Wire bundles of 3.2 to 3.6 mm run through the joints of a robot arm and twist a full turn either way. A cable tie must stop that twist before it gets to a plug. What is wanted is one small holder for the tie that suits two places:

- On a circuit board, beside a round opening of 7 or 9.5 mm radius. The bundle comes straight up through the opening's centre. Two M2 screws lie 7 mm apart, on a line that passes 13.3 mm from that centre.
- On a metal plate, hanging down past its edge. The edge is 7.5 mm beyond an equal pair of screws, and a wall below it stands 8.5 mm beyond them. The bundle runs down outside that wall.

The tie, 2.5 mm wide, sits 9.5 mm above the board or 8.5 mm below the plate's top, and must not slip along. Edges must not cut the wires. There are ten in each arm, so 40,000 a year.

At 40,000 a year a small bent part belongs in a progressive die: pierced, notched, bent and cut off in one pass, then tumbled so that no edge cuts a wire. It is 1 mm stainless 304, which needs no plating after cutting.

The shape is an L. The leg's outer face lies 11.5 mm in front of the screws. Half a 3.6 mm bundle more makes 13.3 mm, so on the board the wires stand on the opening's centre and twist without bending. On the plate, the same reach carries the leg past the edge and 2 mm clear of the wall at the top.

The leg is 6 mm wide and 13 mm high. At 9.5 mm it narrows to 4 mm over a height of 3 mm, and the tie lies in this waist and can't slide. The foot widens to 13 mm only at its two 2.2 mm holes, which keeps the part over the opening narrow.

CAD program (build123d, mm):

```python
"""Tie bracket. The wires lie along the outside of its leg, x = 0.
It is drawn as it stands on the board, z = 0. On the plate it is turned over, and its face z = 1 lies on the plate's top."""

import math
from build123d import *

def sin(degrees):
    return math.sin(math.radians(degrees))


def tan(degrees):
    return math.tan(math.radians(degrees))


class Sizes:
    def __init__(self, **sizes):
        self.__dict__.update(sizes)


CLEAR = {2: 2.2, 2.5: 2.9, 3: 3.4, 4: 4.5, 6: 6.6, 8: 8.5}
BRACKET = Sizes(thick=1, bend=1, width=6, height=13, reach=11.5, pitch=7, pad=(6, 13), tie=9.5, waist=(3, 4), corner=0.5, screw=(2, 5))
BRACKET.off_axis, BRACKET.off_cup = 1.8, 3


class Crown(tuple):
    """The middle of an arc in an outline."""


def corners(points):
    """The corners of an outline; a third number on a point is a chamfer there or, if negative, a radius."""
    out = []
    for before, point, after in zip([points[-1], *points], points, [*points[1:], points[0]]):
        if len(point) == 2:
            out.append(point)
            continue
        at, size = Vector(point[:2]), point[2]
        back, on = ((Vector(other[:2]) - at).normalized() for other in (before, after))
        half = back.get_angle(on) / 2
        leg = size if size > 0 else -size / tan(half)
        crown = at - (back + on).normalized() * size * (1 / sin(half) - 1)
        out += [tuple(at + back * leg)[:2], *[Crown((crown.X, crown.Y))] * (size < 0), tuple(at + on * leg)[:2]]
    return out


def section(points, plane=Plane.XZ):
    """The flat face inside an outline, on the given plane."""
    loop = corners(points)
    with BuildSketch(plane) as sketch:
        with BuildLine():
            for a, b, c in zip(loop, loop[1:] + loop[:1], loop[2:] + loop[:2]):
                if isinstance(b, Crown):
                    ThreePointArc(a, tuple(b), c)
                elif not isinstance(a, Crown):
                    Line(a, b)
        make_face()
    return sketch.sketch


def bracket_holes(z=0):
    return [Pos(-BRACKET.reach, y, z) for y in (BRACKET.pitch / 2, -BRACKET.pitch / 2)]


def bracket_foot():
    """The flat of a tie bracket from its pad to its bend."""
    b = BRACKET
    end, neck, bend = -b.reach - b.pad[0] / 2, -b.reach + b.pad[0] / 2, -b.thick - b.bend
    half = [(end, -b.pad[1] / 2, -b.corner), (neck, -b.pad[1] / 2, -b.corner), (neck, -b.width / 2, -b.corner), (bend, -b.width / 2)]
    return half + [(x, -y, *radius) for x, y, *radius in reversed(half)]


def bracket_leg():
    """The flat of its leg from the bend upward, as heights and widths."""
    b = BRACKET
    low, high, waist = b.tie - b.waist[0] / 2, b.tie + b.waist[0] / 2, b.waist[1] / 2
    half = [(b.thick + b.bend, -b.width / 2), (low - b.corner, -b.width / 2, -b.corner), (low, -waist, -b.corner), (high, -waist, -b.corner),
            (high + b.corner, -b.width / 2, -b.corner), (b.height, -b.width / 2, -b.corner)]
    return half + [(z, -y, *radius) for z, y, *radius in reversed(half)]


b = BRACKET
outer = b.thick + b.bend
with BuildPart() as piece:
    extrude(section(bracket_foot(), Plane.XY), b.thick)
    revolve(piece.faces().sort_by(Axis.X)[-1], Axis((-outer, 0, outer), (0, -1, 0)), 90)
    extrude(section(bracket_leg(), Plane.ZY), b.thick)
    with Locations(*bracket_holes(b.thick)):
        Hole(CLEAR[b.screw[0]] / 2)

result = piece.part
```
